The customer's tool bolts to this carriage on the vertical axis. Heights are from the axis body's back, x from its centreline, y along the travel.

- **Guide block:** top at 21, 40 mm wide, M3 threads on 28 × 28 mm.
- **Ball nut:** 22 mm body, four M4 on a 32 mm circle, axis at 36. It must self-align before tightening.
- **Body sides:** 40 high, 64 wide outside, 49 inside.
- **Fixed cover:** passes through the carriage. 49 wide, underside at 52.5 at its edges and 54.5 in the middle; its screw heads reach 58.4.
- **Motor plate:** across the body's upper end, 66 high. With the carriage at the top of its travel, it begins 105 mm above the carriage's middle.
- **Tool:** a flat plate, possibly longer than the robot's body; M4 at x ±30, y ±12.5 and ±22.5, dowel at x −30, y 0.
- **Sensor flag:** 1 mm sheet, 16 mm long, two M3 button heads (1.65 high) at x 30, y ±3.25.

Payload 5 kg; thrust 990 N, 3,000 N at a stall. 200 a year.

A long flat tool plate must clear the cover's screw heads at 58.4 mm, so I set the tool face at 60. It can go little further out, because every millimetre adds to the moment on the single guide block. With the motor at its full 4 A, a tool that jams at its face would put 3,000 N × 24 mm = 72 N m on that block, which is rated for 57 N m. I therefore ask whoever builds the control cabinet to set this motor's driver to 2.7 A, so that it stalls at 2,025 N and 49 N m, still twice the thrust of 990 N. That serves a tool that pushes up to 4 mm in front of the face. One that pushes further out needs a lower limit still: 57 N m divided by the push's distance from the screw's axis, which at 40 mm is 1,425 N, or 1.9 A. Beyond 57 mm even 990 N is too much for the block.

The motor plate stands 6 mm in front of the tool face. A tool plate may therefore reach at most 90 mm above the carriage's middle, and the rest of its length must hang below.

The cover runs through the carriage. A deck from 21 to 51 mm lies beneath it, and two wings rise outside its edges to form the tool face. I mill the piece from 6061-T6, 58 mm long, and anodise it black. The wings pass 1 mm above the body's sides.

The nut's bore is 22.5 mm and gives 0.25 mm of float each way. It lies centrally in the deck, with 3.75 mm of metal above and below. Four M3 × 30 screws reach through to the guide block.

The sensor flag shares a wing with the tool. It lies in a notch 3 mm deep, so sheet and screw heads, 2.65 mm together, stay 0.35 mm below the tool's seat.

The part in build123d (millimetres):

```python
"""Z carriage."""

import math
from collections import namedtuple
from build123d import *

PY = (0, 1, 0)
PZ = (0, 0, 1)
NZ = (0, 0, -1)
STANDING = (Align.CENTER, Align.CENTER, Align.MIN)
PITCH = {3: 0.5, 4: 0.7, 5: 0.8, 8: 1}
CLEARANCE = {3: 3.4, 4: 4.5, 5: 5.5}
COUNTERBORE = {3: 6, 4: 7.5, 5: 9.5}
LEAD_IN, DRILL_ANGLE, REAM_STOCK, REAM_RUN = 0.4, 118, 0.1, 1
DOWEL_D = 3
DOWEL_DEPTH = 5.5
DOWEL_PRESS = 0.02
Holes = namedtuple("Holes", "kind d depth way points through sunk seat_d", defaults=(True, 0, 0))


def tapped(m, depth, way, points, through=False):
    return Holes("tap", m, depth, way, points, through)


def cleared(m, depth, way, points, sunk=0, seat_d=None):
    return Holes("drill", CLEARANCE[m], depth, way, points, True, sunk, seat_d or COUNTERBORE[m])


def dowelled(way, points):
    return Holes("ream", DOWEL_D - DOWEL_PRESS, DOWEL_DEPTH, way, points, False)


def bored(d, depth, way, point, through=False):
    return Holes("bore", d, depth, way, [point], through)


def pilot(holes):
    """Diameter and depth of the drill that goes ahead of a tap or reamer."""
    if holes.kind == "tap":
        return holes.d - PITCH[holes.d], holes.depth + 3 * PITCH[holes.d]
    return round(holes.d) - REAM_STOCK, holes.depth + (REAM_RUN if holes.kind == "ream" else 0)


def pair(half, middle=0):
    return (middle - half, middle + half)


def grid(xs, ys, zs):
    xs, ys, zs = (v if isinstance(v, tuple) else (v,) for v in (xs, ys, zs))
    return [(x, y, z) for x in xs for y in ys for z in zs]


def circle_points(d, count, start):
    turns = [math.radians(start + k * 360 / count) for k in range(count)]
    return [(d / 2 * math.cos(a), d / 2 * math.sin(a)) for a in turns]


def symmetric(half):
    return [*half, *[(-x, z) for x, z in reversed(half)]]


Guide = namedtuple("Guide", "w h length pitch count screw sunk seat_d block_w block_l height skirt holes_x holes_y block_screw thread")
Z_GUIDE = Guide(24, 8.5, 280, 40, 7, 4, 4.5, 8, 40, 60.4, 14, 3.4, 28, 28, 3, 3.6)  # MGW12 with a long MGW12H block, 57 N m in pitch
Nut = namedtuple("Nut", "screw lead body length flange flats flange_t circle bolt")
Z_NUT = Nut(12, 4, 22, 35, 42, 30, 8, 32, 4)  # SFU1204
NUT_FLOAT = 0.5  # a ball nut floats in its bore and finds the screw's axis before its flange is tightened
FLAG_SCREWS = 3.25
Z_WALL = 40
Z_AXIS = 36
Z_SEAT = 7
Z_CORE = 22  # half the width of what passes between the walls
Z_CARRIAGE_L, Z_DECK, Z_WING, Z_WING_TOP, Z_WING_HOLES = 58, 51, (25.5, 34), 60, 30
Z_BLOCK_TOP = Z_SEAT + Z_GUIDE.height
Z_CARRIAGE_SECTION = symmetric([(Z_CORE, Z_BLOCK_TOP), (Z_CORE, Z_WALL + 1), (Z_WING[1], Z_WALL + 1), (Z_WING[1], Z_WING_TOP), (Z_WING[0], Z_WING_TOP), (Z_WING[0], Z_DECK)])
Z_FLAG_NOTCH = 17
Z_FLAG_SEAT = Z_WING_TOP - 3
Z_CARRIAGE_HOLES = {
    "nut": bored(Z_NUT.body + NUT_FLOAT, Z_CARRIAGE_L, PY, (0, -Z_CARRIAGE_L / 2, Z_AXIS), True),
    "nut flange": tapped(4, 9.2, PY, [(a, -Z_CARRIAGE_L / 2, Z_AXIS + b) for a, b in circle_points(Z_NUT.circle, 4, 45)]),
    "block": cleared(3, Z_DECK - Z_BLOCK_TOP, NZ, grid(pair(Z_GUIDE.holes_x / 2), pair(Z_GUIDE.holes_y / 2), Z_DECK), 3),
    "tool": tapped(4, 8, NZ, grid(pair(Z_WING_HOLES), pair(12.5) + pair(22.5), Z_WING_TOP)),
    "tool dowel": dowelled(NZ, [(-Z_WING_HOLES, 0, Z_WING_TOP)]),
    "flag": tapped(3, 6.5, NZ, grid(Z_WING_HOLES, pair(FLAG_SCREWS), Z_FLAG_SEAT))}


def on(point, way=PZ, x_dir=None):
    """A place at point whose z runs along way."""
    return Plane(origin=point, x_dir=x_dir, z_dir=way).location


def across(y):
    """The sketch plane (x, z) at y; it extrudes toward -y."""
    return Plane.XZ.offset(-y)


def down(holes, depth=0):
    return [on(Vector(p) + Vector(holes.way) * depth, holes.way) for p in holes.points]


def drill(*patterns):
    """Cuts hole patterns into the piece being built, with their counterbores, pilot holes and lead-ins."""
    for holes in patterns:
        r = holes.d / 2
        with Locations(*down(holes)):
            Cylinder(r, holes.depth, align=STANDING, mode=Mode.SUBTRACT)
            if holes.sunk:
                Cylinder(holes.seat_d / 2, holes.sunk, align=STANDING, mode=Mode.SUBTRACT)
            if holes.kind == "sink":
                Cone(holes.seat_d / 2, 0, holes.seat_d / 2, align=STANDING, mode=Mode.SUBTRACT)
            if holes.kind in ("ream", "jig ream", "bore"):
                Cone(r + LEAD_IN, r - LEAD_IN, 2 * LEAD_IN, align=STANDING, mode=Mode.SUBTRACT)
        if holes.kind in ("tap", "ream", "jig ream") and not holes.through:
            d, depth = pilot(holes)
            with Locations(*down(holes)):
                Cylinder(d / 2, depth, align=STANDING, mode=Mode.SUBTRACT)
            with Locations(*down(holes, depth)):
                Cone(d / 2, 0, d / 2 / math.tan(math.radians(DRILL_ANGLE / 2)), align=STANDING, mode=Mode.SUBTRACT)


def slab(xs, ys, zs, mode=Mode.ADD):
    with Locations((sum(xs) / 2, sum(ys) / 2, sum(zs) / 2)):
        Box(*(abs(b - a) for a, b in (xs, ys, zs)), mode=mode)


def carriage(section, length, holes):
    """A deck that passes under the cover, with a wing that reaches out on each side of it."""
    with BuildPart() as piece:
        with BuildSketch(across(length / 2)):
            Polygon(*section, align=None)
        extrude(amount=length)
        drill(*holes.values())
    return piece.part


with BuildPart() as piece:
    add(carriage(Z_CARRIAGE_SECTION, Z_CARRIAGE_L, Z_CARRIAGE_HOLES))
    slab(Z_WING, pair(Z_FLAG_NOTCH / 2), (Z_FLAG_SEAT, Z_WING_TOP), Mode.SUBTRACT)

result = piece.part
```
